Two round access lids on a robot arm must keep coolant spray and abrasive dust out of the castings. Please design the seal under them.

Each lid is a flat steel disc, 160 mm across and 3 mm thick. It closes a 124 mm opening in a flat face. Six M5 screws on a 144 mm circle hold it, the first at 30°. There is no groove in either face. The lids come off for service and go back on with the same seal. There is no pressure, only splashes and a little warmth from the motors. With two lids in each arm we need 24 a year.

With no groove, the seal has to be flat and must locate itself on the screws. I cut it by laser from 1 mm soft closed-cell rubber sheet, which needs no die for 24 pieces a year.

Its outside is the lid's 160 mm. Its bore is 126, so the edge stands 1 mm back from the opening and has room to spread when squeezed. That leaves a band 17 mm wide, with the screw circle almost in its middle and rubber on both sides of every hole. The six holes are 5.5 mm, which lets the screws pass without dragging the rubber round.

The lid is tightened until the sheet is 0.8 mm thick: a quarter turn of each M5 screw once the lid touches all round. A fifth of squeeze closes the joint along the 75 mm between screws. Solid rubber won't do here. It keeps its volume, so the 17 mm band would have to grow to 17 / 0.8 = 21 mm, about 2 mm at each edge, and the screws can't force it that far. Closed cells give way at under 0.1 MPa. On 7,500 mm² that is at most 125 N a screw, which leaves the lid flat but is too little to keep the screws from working loose, so they need thread lock.

The model, in FreeCAD:

```python
"""Lid gasket."""

import math
import FreeCAD as App
import Part
from FreeCAD import Vector

CLEAR = {3: 3.4, 4: 4.5, 5: 5.5, 6: 6.6, 8: 9, 10: 11, 12: 13.5, 16: 17.5}
GASKET = 1
LID_D = 160
LID_HOLE = 124
LID_BOLTS = (144, 6, 5, 30)  # a bolt circle: diameter, count, thread, first angle


def ring(bolts):
    pcd, n, m, start = bolts
    angles = [math.radians(start + 360 * k / n) for k in range(n)]
    return [Vector(pcd / 2 * math.cos(a), pcd / 2 * math.sin(a), 0) for a in angles]


def holes(places, d, depth):
    """Holes that go up from each place."""
    return [Part.makeCylinder(d / 2, depth, place) for place in places]


outer = Part.makeCylinder(LID_D / 2, GASKET)
inner = Part.makeCylinder(LID_HOLE / 2 + 1, GASKET)
places = ring(LID_BOLTS)
m = LID_BOLTS[2]

seal = outer.cut([inner] + holes(places, CLEAR[m], GASKET))

result = seal.removeSplitter()
Part.show(result)
```
